A big-eyed toy ant's hollow head is pressed together by a child from two halves; this is the left one, 200,000 a year. In mm from the foot of the neck, x forward, z up, the halves meet at y = 0. The right half offers round sockets of 4.4 at (x, z) = (2.5, 15.5), (4, 29) and (16, 23), with mouths at least 4.7 wide for the first 1.3 that narrow to 4.4 at 1.8 deep; closing all three may take 40 N. Trapped in the seam are the antennae, with a foot 5.4 x 13.8 at the crown and a flange 5.4 x 21 x 1.3 under it at z = 43.5, and the jaws, a 2.4 plate sloping 38 degrees with a hidden cross bar 17 long at (19.9, 10.2). Below, the head plugs into a 6.6 socket, 5.4 deep, leaning 9 degrees forward, with a 14.6 seat 0.9 deep round it. The socket's wall has a slit 1.1 wide on the left and on the right, from its lower end up to 2.3 below the neck's foot. It must turn there by hand and stay put. An eye sticker 26 across needs a flat place. Falls of 0.9 m are expected.

ABS takes knocks and springs enough for push fits, so the half is moulded with a 1.3 mm wall. It swells from the seam to a crest round the eye, and a dish 1.6 mm deep protects the sticker on its flat floor.

Three split tubes, 4.2 mm long, enter the sockets. Each has three prongs, 0.09 mm oversize, that grip only beyond the first 1.8 mm. I estimate 10 N a tube, 30 N in all. Their hollow bosses stand on the eye's floor, where the sticker hides any sink marks.

Half of the neck plug is moulded on below. Between two slits it has a tongue 2.2 mm wide that presses on the socket, for friction, and a 0.2 mm bead that snaps out under it.

Thin notched ribs take the antennae's flange, and a cored housing takes the jaws' bar. Both pockets open at the seam, so the pieces drop in before the head is closed.

The model, in CadQuery:

```python
"""Left head half."""

import math
import cadquery as cq

DRAFT, CORE_DRAFT = 1, 0.6  # on walls; in deep pockets and on thin tubes
SEAT_PLAY = 0.15  # on the diameter of the neck plug in its socket
GRIP = 0.09
NECK_TILT = 9
NECK_D = 6.6
NECK_L = 5.4
SEAT_DEPTH = 0.9
HEAD_WALL, HEAD_Z = 1.3, 24
PLUG_BORE, TONGUE_W, BEAD, HEAD_RIB = 4.6, 2.2, 0.2, 0.9
PROFILE = [24.3, 27.5, 30, 29.6, 29.5, 26, 24, 23.6, 23, 22.5, 22, 22.4]  # radii of the seam every 30 degrees, from the neck forward
EYE = (9.6, 17, 21.4)
EYE_TURN = 30
EYE_CREST = 15.6
EYE_DEPTH = 1.6
EYE_FLOOR = [13.3, 12.8, 12.2, 13.2, 13.2, 13.2, 13.2, 13.2, 13.2, 13.2, 13.2, 13.2]
DOWELS = [(2.5, 15.5), (4, 29), (16, 23)]  # x and z: they stand on the floor of the eye's dish, where the sticker hides any sink
DOWEL_D, DOWEL_BORE, DOWEL_L, DOWEL_FREE, PRONGS = 4.4, 2.4, 4.2, 1.8, 3  # split tubes, gripped only beyond their free length: 4 N a prong, about 10 N a dowel to push in
FOOT_X = 0.2
FOOT = (5.4, 13.8)
FLANGE = (5.4, 21, 1.3)
FLANGE_Z = 43.5
SLOT_PLAY = 0.06  # on each side of the antennae's foot and the mandibles' bar, at the floor of their slots
JAW_TIP, JAW_TILT, JAW_T = (33, 0, 0), 38, 2.4
MOUTH = (19.6, 3.7)  # corner of the crease under the jaws
JAW_NECK, JAW_BAR = 5.2, (15.6, 17.6, 8.5)  # half width of the tongue; the cross bar's front, back and half length
SECTIONS = 20  # steps of each loft of the skin


def block(x, y, z):
    """A box between the limits x, y and z."""
    (x0, x1), (y0, y1), (z0, z1) = sorted(x), sorted(y), sorted(z)
    return cq.Solid.makeBox(x1 - x0, y1 - y0, z1 - z0, cq.Vector(x0, y0, z0))


def across_head(x, z, free, root, draft=DRAFT):
    """A wall or pocket along y, between the limits x and z at its free end, with draft toward its root."""
    (x0, x1), (z0, z1) = sorted(x), sorted(z)
    grow = abs(root - free) * math.tan(math.radians(draft))
    ends = [
        cq.Wire.makePolygon(
            [cq.Vector(x0 - g, y, z0 - g), cq.Vector(x1 + g, y, z0 - g), cq.Vector(x1 + g, y, z1 + g), cq.Vector(x0 - g, y, z1 + g)],
            close=True,
        )
        for y, g in ((free, 0), (root, grow))
    ]
    return cq.Solid.makeLoft(ends, True)


turn = math.radians(EYE_TURN)
EYE_OUT, EYE_AHEAD = cq.Vector(math.sin(turn), math.cos(turn), 0), cq.Vector(math.cos(turn), -math.sin(turn), 0)


def skin_band(sectors):
    """The faces of a band round the head, lofted through closed rings, and the flat face that ends it on the inner side."""
    rings = []
    for n in range(SECTIONS + 1):
        t = n / SECTIONS
        weights = ((1 - t) ** 3, 3 * t * (1 - t) ** 2, 3 * t**2 * (1 - t), t**3)
        edges = []
        for rows in sectors:
            poles = [sum((row[j] * w for row, w in zip(rows, weights)), cq.Vector()) for j in range(4)]
            edges.append(cq.Edge.makeBezier(poles))
        rings.append(cq.Wire.assembleEdges(edges))
    faces = cq.Solid.makeLoft(rings).Faces()
    sides = [f for f in faces if f.geomType() != "PLANE"]
    ends = [f for f in faces if f.geomType() == "PLANE"]
    return sides + [min(ends, key=lambda f: f.Center().dot(EYE_OUT))]


def head_skin(inset=0.0):
    """The left half of the head as a solid: from the seam it swells to the crest round the eye, and dips into the dish."""
    out, ahead, up, across = EYE_OUT, EYE_AHEAD, cq.Vector(0, 0, 1), cq.Vector(0, 1, 0)
    meridians = []
    for k, (radius, floor) in enumerate(zip(PROFILE, EYE_FLOOR)):
        c, s = math.cos(math.radians(30 * k - 90)), math.sin(math.radians(30 * k - 90))
        spoke, eye = ahead * c + up * s, cq.Vector(*EYE) - out * inset
        seam = cq.Vector((radius - inset) * c, 0, HEAD_Z + (radius - inset) * s)
        crest = eye + spoke * (EYE_CREST + 0.2 * inset)
        corner = seam + across * ((crest - seam).dot(out) / out.y)
        corner = corner - cq.Vector(c, 0, s) * (0.02 * corner.y)
        lip, bottom = spoke * (EYE_CREST - floor - 0.2 * inset), out * EYE_DEPTH
        meridians.append([
            seam,
            seam + (corner - seam) * 0.62,
            crest + (corner - crest) * (0.46 - 0.1 * c),
            crest,
            crest - lip * 0.5,
            crest - lip * 0.75 - bottom * 0.5,
            crest - lip - bottom,
        ])
    count = len(meridians)
    handles = [
        [
            ((meridians[(k + 1) % count][i] - meridians[k - 1][i]) * 8 - meridians[(k + 2) % count][i] + meridians[k - 2][i]) * (1 / 36)
            for i in range(7)
        ]
        for k in range(count)
    ]
    sectors = [
        [[a, a + da, b - db, b] for a, da, b, db in zip(meridians[k - 1], handles[k - 1], meridians[k], handles[k])]
        for k in range(count)
    ]
    swell = skin_band([sector[:4] for sector in sectors])
    dish = skin_band([sector[3:] for sector in sectors])
    return cq.Workplane(obj=cq.Solid.makeSolid(cq.Shell.makeShell(swell + dish)))


tilt = math.radians(JAW_TILT)
JAW_PLACE = cq.Location(cq.Plane(JAW_TIP, (-math.cos(tilt), 0, math.sin(tilt)), (-math.sin(tilt), 0, -math.cos(tilt))))


def antenna_slot():
    """The opening in the crown, which widens toward the seam."""
    r, end = FOOT[0] / 2 + SLOT_PLAY, (FOOT[1] - FOOT[0]) / 2
    return (
        cq.Workplane("XY", origin=(0, 0, FLANGE_Z + 0.5))
        .moveTo(FOOT_X - r, end)
        .lineTo(FOOT_X - r - 0.07, -1)
        .lineTo(FOOT_X + r + 0.07, -1)
        .lineTo(FOOT_X + r, end)
        .threePointArc((FOOT_X, end + r), (FOOT_X - r, end))
        .close()
        .extrude(7)
    )


def jaw_slot():
    return across_head((5, JAW_BAR[0] + 0.5), (-JAW_T / 2 - SLOT_PLAY, JAW_T / 2 + SLOT_PLAY), JAW_NECK + SLOT_PLAY, -1).moved(JAW_PLACE)


def neck_plug():
    """Half of the plug, along z. A tongue between two slits presses on the socket, and its bead snaps out under it"""
    r, pad, end = (NECK_D - SEAT_PLAY) / 2, (NECK_D + GRIP) / 2, -NECK_L - 1.5
    tongue = (
        cq.Workplane("XZ")
        .polyline([
            (0, 2 - NECK_L),
            (0, end),
            (r - 0.15, end),
            (pad + BEAD, -NECK_L - 0.4),
            (pad + BEAD, -NECK_L - 0.05 - BEAD),
            (pad, -NECK_L - 0.05),
            (pad, 1 - NECK_L),
            (r - 0.1, 2 - NECK_L),
        ])
        .close()
        .revolve(360, (0, 0), (0, 1))
        .intersect(cq.Workplane(obj=block((-TONGUE_W / 2 - 0.2, TONGUE_W / 2 + 0.2), (0, 6), (end, 0))))
    )
    ridge = pad - 0.32  # drops into the socket's slit when the head looks ahead, and loads the tongue when it is turned
    key = (
        cq.Workplane("XZ", origin=(0, ridge, 0))
        .polyline([(0, -NECK_L - 0.4), (0.4, -NECK_L - 0.4), (0.4, 0.6 - NECK_L), (0.15, 1 - NECK_L), (0, 1 - NECK_L)])
        .close()
        .revolve(360, (0, 0), (0, 1))
    )
    plug = (
        cq.Workplane("XZ")
        .polyline([(0, 0.6), (0, end), (r - 0.25, end), (r, end + 0.7), (r, -SEAT_DEPTH), (5.2, -SEAT_DEPTH), (5.2, 0.6)])
        .close()
        .revolve(180, (0, 0), (0, 1))
        .union(tongue)
        .union(key)
    )
    for s in (1, -1):
        plug = plug.cut(block((s * TONGUE_W / 2, s * (TONGUE_W / 2 + 0.6)), (1, 6), (end - 1, 1)))
    return plug.cut(block((-TONGUE_W / 2, TONGUE_W / 2), (r, 6), (-SEAT_DEPTH, 1)))  # the tongue is free of the flange, and bends from the skin down


def dowel():
    """A tube toward -y, slit into prongs that spring against the wall of their socket"""
    r, lean = (DOWEL_D + GRIP) / 2, math.tan(math.radians(CORE_DRAFT))
    pin = (
        cq.Workplane("XY")
        .polyline([
            (DOWEL_BORE / 2, 0),
            (DOWEL_BORE / 2 + DOWEL_L * lean, -DOWEL_L),
            (r - 0.25, -DOWEL_L),
            (r, 0.7 - DOWEL_L),
            (r, -DOWEL_FREE),
            (r + 0.05, 0),
        ])
        .close()
        .revolve(360, (0, 0), (0, 1))
    )
    slit = across_head((-0.5, 0.5), (0, DOWEL_D), 0, -DOWEL_L)
    for k in range(PRONGS):
        pin = pin.cut(slit.rotate(cq.Vector(0, 0, 0), cq.Vector(0, 1, 0), 360 * k / PRONGS))
    return pin


def dowel_boss():
    """A thin tube along y, cored down to the skin: it carries a dowel"""
    outer, bore, length = DOWEL_D / 2 + 0.15, DOWEL_BORE / 2 - 0.05, 25
    lean = length * math.tan(math.radians(CORE_DRAFT))
    return (
        cq.Workplane("XY")
        .polyline([(outer, 0), (outer + lean, length), (bore - lean, length), (bore, 0)])
        .close()
        .revolve(360, (0, 0), (0, 1))
    )


def jaw_housing():
    """Thin walls round the mandibles' bar, cored down to the skin"""
    front, back, side, wall = JAW_BAR[0] - SLOT_PLAY, JAW_BAR[1] + SLOT_PLAY, JAW_T / 2 + SLOT_PLAY, HEAD_RIB + 0.15
    housing = cq.Workplane(obj=across_head((5, back + wall), (-side - wall, side + wall), 0, 13, CORE_DRAFT))
    for x in ((4, front - wall - 0.15), (front, back)):
        housing = housing.cut(across_head(x, (-side, side), 13, -1, CORE_DRAFT))
    return housing.val().moved(JAW_PLACE)


def make_left_head_half():
    """The left half, with dowels."""
    flange = (FOOT_X - FLANGE[0] / 2, FOOT_X + FLANGE[0] / 2)

    room = head_skin(HEAD_WALL)
    for x, z in DOWELS:
        room = room.cut(dowel_boss().translate((x, 0, z)))
    for x in (flange[0] + 0.2, flange[1] - 0.2 - HEAD_RIB):  # two notched ribs take the antennae's flange
        room = room.cut(across_head((x, x + HEAD_RIB), (FLANGE_Z - 2, 52), 0, 25, CORE_DRAFT))
    room = room.cut(jaw_housing())
    room = room.cut(across_head((MOUTH[0] - 1.1, 30), (-3, MOUTH[1] + 1.1), 0, 15))  # wall behind the mouth

    plug_bore = cq.Workplane("XY", origin=(0, 0, -8)).circle(PLUG_BORE / 2).extrude(11)
    half = (
        head_skin()
        .union(neck_plug().rotate((0, 0, 0), (0, 1, 0), NECK_TILT))
        .cut(room)
        .cut(across_head((MOUTH[0], 30), (-3, MOUTH[1]), 0, 15))
        .cut(plug_bore.rotate((0, 0, 0), (0, 1, 0), NECK_TILT))
        .cut(antenna_slot())
        .cut(jaw_slot())
        .cut(across_head(
            (flange[0] - SLOT_PLAY, flange[1] + SLOT_PLAY),
            (FLANGE_Z - SLOT_PLAY, FLANGE_Z + FLANGE[2] + SLOT_PLAY),
            FLANGE[1] / 2 + SLOT_PLAY, -1, CORE_DRAFT,
        ))
        .cut(across_head(JAW_BAR[:2], (-JAW_T / 2, JAW_T / 2), JAW_BAR[2] + SLOT_PLAY, -1, CORE_DRAFT).moved(JAW_PLACE))
    )
    for x, z in DOWELS:
        half = half.union(dowel().translate((x, 0, z)))
    return half


result = make_left_head_half()
```
